Cabinet doors are held at 100 degrees by a flat steel link, 3 mm thick with an 8 mm hole, and this part is the pivot on which the link swings, over an M5 thread in the frame. The link's underside must run 2.5 mm above the seat, since at two of the three places a door flange passes over the link, 7 mm above the seat, and the seat may have a clearance hole of up to 9 mm under the part. A 50 N pull at the open door's edge loads the link with about 260 N; the joint is moved by hand, should need no oil in a clean room, and 120 are wanted yearly.

The screw has to be tight while the link stays free, so the bush must take the clamping itself. I turn it from C360 brass, which cuts quickly and runs dry against steel.

A 14 mm flange, 2.5 mm thick, sets the link's height and covers a 9 mm hole with 2.5 mm to spare all round. Above it a 7.8 mm spigot gives the link 0.2 mm of play. The spigot is 3.2 mm long, so the screw head closes on brass and leaves the 3 mm link 0.2 mm of end play. The 9.5 mm head of a button screw overlaps the 8 mm hole and keeps the link on.

The bore is 5.5 mm for the M5 screw. Bearing pressure is 260 / (7.8 × 3) = 11 MPa, low for brass that moves only when a door does.

The part in CadQuery (millimetres):

```python
"""Check bush."""

import cadquery as cq

CLEARANCE = {2: 2.4, 2.5: 2.9, 3: 3.4, 4: 4.5, 5: 5.5, 6: 6.6, 8: 9, 10: 11}
CHECK_T = 3
CHECK_LIFT = 2.5

CHECK_BUSH_H = CHECK_LIFT + CHECK_T + 0.2

bore = CLEARANCE[5] / 2
result = (
    cq.Workplane("XY")
    .circle(7)
    .circle(bore)
    .extrude(CHECK_LIFT)
    .union(cq.Workplane("XY").circle(3.9).circle(bore).extrude(CHECK_BUSH_H))
)
```
